Cutting hardwood end grain into a corner, this blade lies bevel up on a 15° bed in a plane body 31.75 mm wide. All positions run back from the cutting edge: the body is open to its full width for 33.5 mm, and behind that its walls are 22 mm apart, with M4 screws at 49.5 and 79 mm locating the blade from both sides; a clamp nose 17 mm wide presses with up to 1,250 N from 16 to 20.5 mm, and a 7.5 mm foot with up to 830 N at 110 mm. A 4.46 mm pin, 2.8 mm high, drives it from below at 87.5 mm, moving 2.5 mm back and up to 7 mm forward. At least 10 mm must be usable for sharpening; 3,000 a year.

I use O1 tool steel, cut from sheet, reamed, hardened to about 60 HRC and then ground, so that hardening cannot spoil the finished faces.

- The head is 32 mm wide, 0.25 mm more than the body, so it can be set flush with either side. It is 31 mm long and just stays in the open part when drawn 2.5 mm back.
- The tang is 18.5 mm wide and leaves the screws 1.75 mm of room on each side. The inside corners have a 3 mm radius against cracks in hardening.
- The bevel is 25° and cuts at 40° on this bed. The head's sides are bevelled too, leaving a 0.4 mm land, so only the lower corner touches the work's wall.
- Thickness is 3.175 mm, so the pin ends below the top face.
- A second 4.5 mm hole, 7 mm behind the first, doubles the 7 mm of forward reach to 14 mm. At 134.5 mm long, the blade still lies under the foot then.

The part in OpenSCAD (millimetres):

```openscad
// Blade.

$fn = 96;

BLADE_W = 32;
BLADE_T = 3.175;
BLADE_L = 134.5;
HEAD_L = 31;
TANG_W = 18.5;
TANG_CROWN = 2.5;
TANG_R = 3;
BEVEL = 25;
SIDE_BEVEL = 30;
SIDE_LAND = 0.4;
DRIVE_HOLES = [87.5, 94.5];
DRIVE_HOLE_D = 4.5;

eps = 0.01;

crown_r = (pow(TANG_W / 2, 2) + pow(TANG_CROWN, 2)) / (2 * TANG_CROWN);
crown_a = asin(TANG_W / 2 / crown_r);

bevel_run = BLADE_T / tan(BEVEL);
side_run = (BLADE_T - SIDE_LAND) / tan(SIDE_BEVEL);

function arc(c, r, from, to, n) =
    [for (i = [0:n]) let (a = from + (to - from) * i / n) c + r * [cos(a), sin(a)]];

// The front overhangs x = 0 by eps; the bevel trims it to the cutting edge.
module outline() {
    polygon(concat(
        [[-eps, -BLADE_W / 2], [-eps, BLADE_W / 2], [HEAD_L, BLADE_W / 2]],
        arc([HEAD_L + TANG_R, TANG_W / 2 + TANG_R], TANG_R, 180, 270, $fn / 4),
        arc([BLADE_L - crown_r, 0], crown_r, crown_a, -crown_a, $fn / 2),
        arc([HEAD_L + TANG_R, -TANG_W / 2 - TANG_R], TANG_R, 90, 180, $fn / 4),
        [[HEAD_L, -BLADE_W / 2]]
    ));
}

module blade() {
    linear_extrude(BLADE_T)
        difference() {
            outline();
            for (x = DRIVE_HOLES)
                translate([x, 0]) circle(d = DRIVE_HOLE_D);
        }
}

module bevel() {
    rotate([90, 0, 0])
        linear_extrude(2 * BLADE_W, center = true)
            polygon([
                [-2 * eps, -2 * eps * tan(BEVEL)],
                [bevel_run + eps / tan(BEVEL), BLADE_T + eps],
                [-2 * eps, BLADE_T + eps]
            ]);
}

module side_bevel() {
    translate([-2 * eps, 0, 0])
        rotate([90, 0, 90])
            linear_extrude(HEAD_L + TANG_R + 2 * eps)
                polygon([
                    [BLADE_W / 2 + eps, SIDE_LAND - eps * tan(SIDE_BEVEL)],
                    [BLADE_W / 2 + eps, BLADE_T + eps],
                    [BLADE_W / 2 - side_run - eps / tan(SIDE_BEVEL), BLADE_T + eps]
                ]);
}

difference() {
    blade();
    bevel();
    side_bevel();
    mirror([0, 1, 0]) side_bevel();
}
```
